A lathe's second spindle travels 920 mm at 40 m/min. Design the carriage between its guide blocks and the riser under its headstock.

Datum: centre of the four blocks, X along the travel, U up the 45° slope, W off the block tops.
- Blocks at X ±200, U ±140, each with M12 threads on 80 × 100.
- Ball nut housing, top at W 0: centre X 243, U 0; four M10 on 28 × 78.
- Riser foot: on W 108, X −200 to 85, U −116 to 60. It has a 60 mm pilot 7 long at X −40, U −35, a 10 mm dowel hole at X 60, U −35, and M16 screws at X −120 and 40, U −90 and 20.
- A sliding sheet cover lies on W 108 round the foot, held by M6 screws at X −245 and 110, U −50 and 40.
- Way oil: a pipe comes down at X 110, U −5 to a distributor under the plate, which hangs on an M10 × 1 hollow bolt at X 0, U 20.
- A fixed sheet guide slopes past from U 100, W 115 to U 220, W 26.
- Load: 4 kN along W at X −580, U 30.
- 40 needed yearly; coolant mist.

The cut acts 380 mm beyond the nearer pair of blocks, which therefore carries 4 × 780/400 = 7.8 kN while the other pair is pulled by 3.8 kN. That asks for a stiff plate and a solid path up to the riser. I use a GJL-300 sand casting, stress-relieved and milled.

The plate is 45 mm thick. A pad rises from it to W 108 and carries both the riser's foot and the cover, so one milled face serves both. Corners between pad and plate have an 8 mm radius for the casting.

A 60 mm bore, 8 mm deep, centres the riser, and a dowel 100 mm away fixes its angle. Below, a strip left standing bears on the sides of the blocks on one rail and squares the carriage to the travel. The plate's upper corner is cut away to clear the sloping guide. A 20 mm hole through the pad lets the oil pipe down to the underside.

The part in build123d (millimetres):

```python
"""Sub carriage. x, y and z run along the brief's X, U and W; the brief's datum lies at (820, -30, -400)."""

from typing import NamedTuple
from build123d import *

SHEET = 2
PLATE = 3
PRESS = 0.02
STOCK = 4
LEAD_IN = 1
CHANNEL_DEPTH = 55
BLOCK_TOP = 60
HEADSTOCK_SEAT_W = -230


class Track(NamedTuple):
    rails_u: tuple
    foot_w: float
    blocks_x: tuple
    nut_x: float
    thread: float

    @property
    def middle_u(self):
        return sum(self.rails_u) / 2

    @property
    def top_w(self):
        return self.foot_w + BLOCK_TOP


B_THREAD = 1095
B_TRACK = Track((-170, 110), -460, (620, 1020), 1105, B_THREAD)


class Servo(NamedTuple):
    square: float
    length: float
    circle: float
    spigot: float
    spigot_height: float
    shaft: float
    shaft_length: float
    screw: int


Z_SERVO = Servo(180, 260, 200, 114.3, 3.2, 35, 79, 12)  # servo 180


class Feed(NamedTuple):
    screw: float
    lead: float
    journal: float
    nut: float
    nut_length: float
    flange: float
    flange_thick: float
    flats: float
    circle: float
    angles: tuple
    housing_top: float
    motor_z: float
    coupling: tuple
    servo: Servo


LONG_FEED = Feed(40, 16, 25, 63, 110, 93, 14, 70, 78, (-45, -15, 15, 45), 65, 170, (68, 65), Z_SERVO)  # ball nut 40
FEED_HEIGHT = 50
NUT_HOUSING = 56
Z_BRACKET_X = 1140
SLIDE_THICK = 45
MIDDLE_COVER = [(-200, -325), (-200, -309), (-160, -290), (50, -290), (50, -312)]
UPPER_STRIP = [(38, -284.5), (70, -284.5), (190, -374), (224, -374)]  # the fixed sheet guide that slopes past, as (u, w)
ORIGIN = Location()
PX = (1, 0, 0)
PY = (0, 1, 0)
PZ = (0, 0, 1)
NZ = (0, 0, -1)
CUT = Mode.SUBTRACT


def frame(origin, z, x=None):
    return Plane(origin, x_dir=x or (PY if abs(z[0]) > 0.99 else Vector(PX) - Vector(z) * z[0]), z_dir=z).location


def about(middle, half):
    return middle - half, middle + half


def grown(span, by):
    return span[0] - by, span[1] + by


def long_feed_frame(track):
    return frame((Z_BRACKET_X, track.middle_u, track.foot_w - CHANNEL_DEPTH + FEED_HEIGHT), PX, PY)


CARRIAGE_OIL_WAY = (930, -35)  # as (x, u)
PITCH = {4: 0.7, 5: 0.8, 6: 1, 8: 1.25, 10: 1.5, 12: 1.75, 16: 2}
CLEARANCE = {4: 4.5, 5: 5.5, 6: 6.6, 8: 9, 10: 11, 12: 13.5, 16: 17.5}
LONG_PATTERN, WIDE_CLEARANCE = 800, {5: 6.8, 6: 7.8, 10: 12.5, 12: 14.5}  # holes far apart in a panel take up the scatter of the frame behind it
COUNTERBORE = {4: 8, 5: 10, 6: 11, 8: 15, 10: 18, 12: 20, 16: 26}


class Screws(NamedTuple):
    """A pattern of screws: each place is under a head, with z out of the work; grip is what they pass before their thread."""
    d: int
    length: int
    grip: float
    places: list
    sunk: float = 0
    head: str = "Cap"

    def at(self, *frames):
        return self._replace(places=[f * p for f in frames for p in self.places])

    @property
    def clearance(self):
        long = self.grip <= 2 * PLATE and max((place.position - self.places[0].position).length for place in self.places) > LONG_PATTERN
        return (WIDE_CLEARANCE if long else CLEARANCE)[self.d]

    @property
    def name(self):
        return f"{self.head} screw M{self.d}x{self.length}"


def grid(xs, ys, zs, way=PZ):
    return [frame((x, y, z), way) for x in xs for y in ys for z in zs]


def panel_screws(places, d=5, length=10, grip=SHEET):
    return Screws(d, length, grip, places, head="Button")


def housing_screws(feed):
    grip = 14 if feed is LONG_FEED else 26
    return Screws(10, 40, grip, grid((-39, 39), [feed.housing_top + grip], about(-feed.flange_thick - NUT_HOUSING / 2, 14), PY), 220)


def block_places(track):
    return [Pos(x, u, track.foot_w) for u in track.rails_u for x in track.blocks_x]


def long_nut_screws(track):
    return housing_screws(LONG_FEED).at(long_feed_frame(track) * Pos(0, 0, track.nut_x - Z_BRACKET_X))


BLOCK_SCREWS = Screws(12, 40, 15, grid((-40, 40), (-50, 50), [BLOCK_TOP + 15]), 220)
RISER_SCREWS = Screws(16, 55, 30, grid((700, 860), (-120, -10), [HEADSTOCK_SEAT_W - 32]), 32)
GUIDE_PIN = (10, 24)
MIDDLE_SCREWS = panel_screws(grid((575, 930), (-80, 10), [MIDDLE_COVER[2][1]]), 6, 12)


def block(x, y, z, mode=Mode.ADD, at=ORIGIN):
    """A box between the two values of each span."""
    with Locations(*[place * Pos(sum(x) / 2, sum(y) / 2, sum(z) / 2) for place in (at if isinstance(at, (list, tuple)) else [at])]):
        Box(abs(x[1] - x[0]), abs(y[1] - y[0]), abs(z[1] - z[0]), mode=mode)


def section_plane(axis, span):
    """The plane at the start of a span. Its coordinates are (y, z) across X, (x, z) across Y and (x, y) across Z."""
    return {"X": Plane.YZ.offset(min(span)), "Y": Plane.XZ.offset(-max(span)), "Z": Plane.XY.offset(min(span))}[axis]


def pull(sketch, axis, span, mode=Mode.ADD, at=ORIGIN):
    """Extrudes a sketch over a span of an axis."""
    plane = Plane(at * section_plane(axis, span).location)
    extrude(plane * sketch, abs(span[1] - span[0]), dir=plane.z_dir, mode=mode)


def rod(d, axis, span, centres=((0, 0),), mode=Mode.ADD, at=ORIGIN):
    with BuildSketch() as section:
        with Locations(*centres):
            Circle(d / 2)
    pull(section.sketch, axis, span, mode, at)


def outline(corners, radius=0):
    """A polygon with rounded corners; a corner's third value is its own radius."""
    with BuildSketch() as section:
        Polygon(*[c[:2] for c in corners], align=None)
        radii = [c[2] if len(c) > 2 else radius for c in corners]
        for r in sorted(set(radii) - {0}):
            fillet([section.vertices().sort_by_distance((*c[:2], 0))[0] for c, own in zip(corners, radii) if own == r], r)
    return section.sketch


def prism(corners, axis, span, mode=Mode.ADD, radius=0, at=ORIGIN):
    pull(outline(corners, radius), axis, span, mode, at)


def oblong(a, b):
    return [(a[0], b[0]), (a[1], b[0]), (a[1], b[1]), (a[0], b[1])]


def turned(profile, mode=Mode.ADD, at=ORIGIN):
    """Revolves (diameter, z) corners about z."""
    with BuildPart(mode=Mode.PRIVATE) as body:
        revolve(Plane.XZ * outline([(d / 2, *rest) for d, *rest in profile]), Axis.Z)
    add([place * body.part for place in (at if isinstance(at, (list, tuple)) else [at])], mode=mode)


def stepped(start, *steps, mode=Mode.ADD, at=ORIGIN):
    """A shaft or bore from z = start, in steps of (diameter, z at its end)."""
    profile = [(0, start)]
    for d, z in steps:
        profile += [(d, profile[-1][1]), (d, z)]
    turned([*profile, (0, profile[-1][1])], mode, at)


def inset(line, by):
    """The parallel of an open line, to its right."""
    normals = [Vector(b[1] - a[1], a[0] - b[0]).normalized() for a, b in zip(line, line[1:])]
    shifts = [(m + n) * (by / (1 + m.dot(n))) for m, n in zip([normals[0], *normals], [*normals, normals[-1]])]
    return [(p[0] + s.X, p[1] + s.Y) for p, s in zip(line, shifts)]


def drill(*patterns, mode=CUT):
    """Clearance holes, counterbored where the heads are sunk."""
    for s in patterns:
        stepped(-s.grip, (s.clearance, 0), *([(COUNTERBORE[s.d], s.sunk)] if s.sunk else []), mode=mode, at=s.places)


def tap(*patterns, mode=CUT):
    """Tapped holes: the thread runs two pitches past the screw, and the drill two more."""
    for s in patterns:
        core, end = s.d - PITCH[s.d], -s.length - 2 * PITCH[s.d]
        floor = end - 2 * PITCH[s.d]
        turned([(0, 1 - s.grip), (s.d, 1 - s.grip), (s.d, end), (core, end), (core, floor), (0, floor - 0.3 * core)], mode, s.places)


def blend(radius, where=lambda middle: True):
    """Fillets the inside corners of a casting."""
    fillet([edge for edge in edges() if where(edge.position_at(0.5)) and edge.is_interior], radius)


class Flat(NamedTuple):
    """A milled face: the box goes, and the face that it leaves looks along way."""
    x: tuple
    y: tuple
    z: tuple
    way: tuple
    at: Location = ORIGIN

    def room(self):
        block(self.x, self.y, self.z, at=self.at)


class Bore(NamedTuple):
    """Seats in line, as (diameter, depth), behind a lead-in; z of at points out of the work."""
    at: Location
    steps: list
    lead_in: float = LEAD_IN

    def room(self):
        d = self.steps[0][0]
        stepped(0, *[(seat, -depth) for seat, depth in self.steps], at=self.at)
        if self.lead_in:
            turned([(0, 0), (d + 2 * self.lead_in, 0), (d, -self.lead_in), (0, -self.lead_in)], at=self.at)


class Port(NamedTuple):
    d: float
    pitch: float
    depth: float

    @property
    def core(self):
        return round(self.d - self.pitch, 1)


STEM_PORT = Port(10, 1, 9)


class Drilling(NamedTuple):
    """A drilled passage, with a tapped port at its mouth if it has one; z of at points out of the work."""
    at: Location
    d: float
    depth: float
    port: Port = None

    @property
    def drills(self):
        return [*([(self.port.core, self.port.depth + 2 * self.port.pitch)] if self.port and self.port.core > self.d else []), (self.d, self.depth)]

    def room(self):
        for d, depth in self.drills:
            turned([(0, 0), (d, 0), (d, -depth), (0, -depth - 0.3 * d)], at=self.at)
        if self.port:
            rod(self.port.d, "Z", (-self.port.depth, 0), at=self.at)


class Drilled(NamedTuple):
    screws: Screws

    def room(self):
        drill(self.screws, mode=Mode.ADD)


class Tapped(NamedTuple):
    """The threads of a pattern of screws: blind, or through a wall of that thickness."""
    screws: Screws
    through: float = 0

    def room(self):
        if self.through:
            stepped(-self.screws.grip - self.through, (self.screws.d, -self.screws.grip), at=self.screws.places)
        else:
            tap(self.screws, mode=Mode.ADD)


def cut_away(*features):
    rooms = []
    for feature in features:
        with BuildPart(mode=Mode.PRIVATE) as room:
            feature.room()
        rooms += room.solids()
    add(rooms, mode=CUT)


def tapped_hole(at, port):
    return Drilling(at, port.core, port.depth + 2 * port.pitch, port)


def dowel_seats(places):
    return [Bore(place, [(GUIDE_PIN[0] - PRESS, GUIDE_PIN[1] / 2)], 0) for place in places]


def saddle_distributor(track):
    return frame((sum(track.blocks_x) / 2, track.middle_u + 20, track.top_w), NZ)


def saddle_underside(track):
    """The face for the blocks and the nut housing; a strip is left on it that bears on the blocks of the reference rail."""
    x, w, edge = grown(track.blocks_x, 175), (track.top_w - 3 * STOCK, track.top_w), track.rails_u[0] + 60
    return [Flat(x, (edge - 160, edge), w, NZ), Flat(x, (edge + 15, track.rails_u[1] + 150), w, NZ), tapped_hole(saddle_distributor(track), STEM_PORT)]


def saddle_screws(track):
    return [Drilled(BLOCK_SCREWS.at(*block_places(track))), Drilled(long_nut_screws(track))]


RISER_SEAT_W = MIDDLE_COVER[2][1] - SHEET
RISER_PILOT, RISER_PIVOT = 60, Pos(780, -65, RISER_SEAT_W)
RISER_DOWEL = [Pos(100, 0) * RISER_PIVOT]


def sub_carriage_casting():
    base = B_TRACK.top_w - STOCK
    with BuildPart() as carriage:
        prism(oblong(grown(B_TRACK.blocks_x, 75), grown(B_TRACK.rails_u, 65)), "Z", (base, B_TRACK.top_w + SLIDE_THICK), radius=12)
        prism(oblong((555, 950), (-156, 40)), "Z", (base, RISER_SEAT_W + STOCK), radius=12)
        blend(8)
        prism([*inset(UPPER_STRIP[1:3], 8), (UPPER_STRIP[2][0], UPPER_STRIP[1][1])], "X", grown(B_TRACK.blocks_x, 75), CUT)  # room for the upper cover guide
    return carriage.part


def sub_carriage_cuts():
    return [*saddle_underside(B_TRACK), Flat((520, 980), (-200, 70), (RISER_SEAT_W, RISER_SEAT_W + 2 * STOCK), PZ), Bore(RISER_PIVOT, [(RISER_PILOT, 8)]), *saddle_screws(B_TRACK),
            Drilling(Pos(*CARRIAGE_OIL_WAY, RISER_SEAT_W), 20, RISER_SEAT_W - B_TRACK.top_w + 1), Tapped(RISER_SCREWS), Tapped(MIDDLE_SCREWS), *dowel_seats(RISER_DOWEL)]  # eye bolts go into the riser's threads


with BuildPart() as carriage:
    add(sub_carriage_casting())
    cut_away(*sub_carriage_cuts())

result = carriage.part
```
